This short shaft carries a model submarine's propeller and is driven by a small mitre gear. Distances run forward from the crossing with the vertical drive. A closed tail bearing, 3.1 mm bore, lies from -10 to -5. The gear has a 3 mm bore and a set screw, and its hub ends at 8. A plain bearing of 4.1 mm bore runs from 8.4 to 13.4. The propeller's hub, 13.8 to 23.8, is tapped M4 beyond a plain 5 mm entry, and a 2 mm lock nut follows. It turns at 1,700 rpm both ways in pool water, and somebody may push sideways on the nut with 50 N. Forty a year.

A sideways push decides this shaft, since the torque is only a few millinewton-metres. At the front bearing's edge, 11.4 mm behind the nut's middle, 50 N gives 570 N mm, or 91 MPa in 4 mm. The tail bearing answers with 28 N. At the step down to 3 mm, 15 mm from that bearing's middle, this makes 158 MPa. Cold-drawn 316 bears both and doesn't rust in pool water.

The rod is 36 mm long: 17 mm of 3 mm tail, then 19 mm at 4 mm. The step lies at the end of the gear's hub, so the gear is located against it. The tail stops 1 mm short of the closed end of its bearing.

The front 10 mm is threaded M4 and ends 1.2 mm beyond the nut. The running lengths are ground, and both ends have 0.5 mm chamfers to enter bearings and thread.

The part in build123d (millimetres):

```python
"""Propeller shaft. The gear sits on the thinner tail, against the step.
Z runs forward from the tail's end, which lies 9 mm behind the crossing with the vertical drive."""

from build123d import *

GEAR_BACK = 8
PROP_SHAFT_D = 4
PROP_TAIL_D = 3
PROP_SHAFT_L = 36
PROP_SHAFT_AFT = 9
PROP_TAIL_L = PROP_SHAFT_AFT + GEAR_BACK
SHAFT_LEAD = 0.5
BASE = (Align.CENTER, Align.CENTER, Align.MIN)


def round_bar(d, start, end, at=(0, 0), mode=Mode.ADD):
    """A cylinder or a hole along Z."""
    with Locations((*at, start)):
        Cylinder(d / 2, end - start, align=BASE, mode=mode)


with BuildPart() as shaft:
    round_bar(PROP_TAIL_D, 0, PROP_TAIL_L)
    round_bar(PROP_SHAFT_D, PROP_TAIL_L, PROP_SHAFT_L)
    rims = shaft.edges().filter_by(GeomType.CIRCLE).sort_by(Axis.Z)
    chamfer([rims[0], rims[-1]], SHAFT_LEAD)

result = shaft.part
```
